Two wire ropes haul our crawler back through the sewer. Their eyes, each 4 mm wide with a 5.2 mm hole, hang side by side in a slot in the aluminium gearbox housing. Design the removable cross-piece that holds them.

Measure from the floor of the counterbore where it enters, in mm. The counterbore is 10.5 in diameter and 5 deep, and another rope slides past its mouth, so nothing may stand out. Beyond the floor the housing is threaded M8 for 12, with the tap drill running on to 14.5, then drilled 5.2 to a depth of 32. The slot crosses that hole from 16 to 25. The ropes pull square to the hole with 600 N in total, and one rope may take it all. It sits in sewage and is undone with a hand key. Make 300 a year.

A pin held at one end would bend badly, so this one crosses the slot and rests in the housing beyond it. The plain part is 5 mm in diameter and ends 31 mm below the head, which puts 6 mm of it in the far hole. With all 600 N in the middle of the 9 mm slot, bending is 600 × 9/4 = 1,350 N·mm, or 110 MPa. That suits 303 stainless, which also resists the sewage and turns easily from bar.

The M8 thread is near the head, away from the ropes, so the eyes bear on smooth metal and the loaded section has no thread root. Thread lock keeps it in place. A relief under the head lets it seat fully.

The head is 10 mm across and 5 mm high, flush with the counterbore, and has a 5 mm hexagon socket because no spanner could reach it. A small chamfer on the tip helps it find the eyes and the far hole.

The part in CadQuery (millimetres):

```python
"""Tow stud."""

import math

import cadquery as cq

SOCKET_AF = 5
STUD_D = 5
STUD_L = 31
STUD_THREAD = 8
STUD_IN = 11
STUD_HEAD = (10, 5)


def turned(*points):
    """Revolves an outline of (diameter, z) about z."""
    section = cq.Workplane("XZ").polyline([(d / 2, z) for d, z in points]).close()
    return section.revolve(360, (0, 0, 0), (0, 1, 0))


(head_d, head_h), relief = STUD_HEAD, STUD_THREAD - 1.8
stud = turned(
    (0, head_h), (head_d - 1, head_h), (head_d, head_h - 0.5), (head_d, 0),
    (relief, 0), (relief, -2), (STUD_THREAD, -2), (STUD_THREAD, 1.5 - STUD_IN),
    (STUD_D, -STUD_IN), (STUD_D, 0.4 - STUD_L), (STUD_D - 0.8, -STUD_L), (0, -STUD_L),
)
socket = (
    cq.Workplane("XY", origin=(0, 0, head_h))
    .polygon(6, SOCKET_AF / math.cos(math.pi / 6))
    .extrude(-3)
)

result = stud.cut(socket)
```
